- Carries the left front corner of a 6 g vibrating toy insect, and springs as it shakes.
- Datum: the hip, where the centre lines of a hole and a slot in the plastic trunk meet.
- Hole: straight up, 0.55 mm bore from 1.2 to 4.2 mm above the hip, wider beyond.
- Slot: 0.7 mm wide, open below, 2.4 mm long, running forward and 25° outward. The corner between hole and slot is rounded to 0.9 mm. The plastic is closed under the leg afterwards.
- Floor: 11.8 mm below the hip, falling 3.5° toward the tail. The foot must stand at least 7.5 mm ahead and 4.5 mm outboard.
- The toy's head starts 5.8 mm ahead and reaches 0.9 mm outboard.
- Load: up to 0.2 N at the foot, about 117 times a second.
- Children bend it, and must be able to bend it back.
- 960,000 a year.

The leg has to grip a 0.55 mm hole, spring, and survive being straightened by hand. Stainless spring wire of 0.6 mm does all three, and is 0.05 mm tight in the hole. A wire former bends it from the coil in one piece.

The tang is 4.2 mm long, so it fills the narrow bore. All bends have a 1.2 mm radius on the centre line. That is 0.9 mm inside, which matches the trunk's rounded corner.

The thigh runs 9.9 mm forward and 4.6 mm outward, and passes the head with more than 1.3 mm to spare. The shin drops almost upright to a heel 8.6 mm ahead and 5.1 mm outboard. A 3.3 mm foot then lies flat on the sloping floor and points forward.

With all the load at the toe, 13.3 mm from the hip, the stress is 0.2 × 13.3 / 0.0212 = 125 MPa, little for spring wire. Both ends are chamfered 0.1 mm, which leads the tang in.

The part in CadQuery (millimetres):

```python
"""Left front leg."""

import math
import cadquery as cq

STAND = 17.8  # the trunk's origin, on its rim, above the floor; LEGS is measured from there, with x toward the tail
PITCH = 3.5  # the long hind legs tip the nose down
WIRE_D, BEND_R, TOE_EDGE, LEG_Z = 0.6, 1.2, 0.1, -5.4
TANG_L = 4.2
MIDDLE_LIFT = 2.6  # the middle feet hover


def on_floor(x, y, lift=0):
    """A point on the centre line of a foot that is so far above the floor."""
    tip = math.radians(PITCH)
    return x, y, (WIRE_D / 2 + lift - STAND - x * math.sin(tip)) / math.cos(tip)


LEGS = {  # hip, knee, heel, toe
    "front": [(-10.8, 4.4, LEG_Z), (-20.7, 9, -6.3), on_floor(-19.4, 9.5), on_floor(-22.2, 11.2)],
    "middle": [(-6.1, 4.6, LEG_Z), (3.4, 9.9, LEG_Z), on_floor(4.6, 11.4, MIDDLE_LIFT), on_floor(7.3, 13.1, MIDDLE_LIFT)],
    "hind": [(-0.6, 4.9, LEG_Z), (13.5, 9.6, LEG_Z), on_floor(18.8, 14.5), on_floor(21.3, 15.3)],
}


def leg_corners(name, side):
    """The corners of a leg, from the end of its tang to its toe, about its hip."""
    corners = [cq.Vector(x, side * y, z) for x, y, z in LEGS[name]]
    return [cq.Vector(0, 0, TANG_L), *(p - corners[0] for p in corners)]


name = "front"
side = -1

path = cq.Wire.makePolygon(leg_corners(name, side)).fillet(BEND_R)

result = (
    cq.Workplane("XY", origin=(0, 0, TANG_L))
    .circle(WIRE_D / 2)
    .sweep(path, transition="transformed")
    .faces("%PLANE")
    .edges()
    .chamfer(TOE_EDGE)
)
```
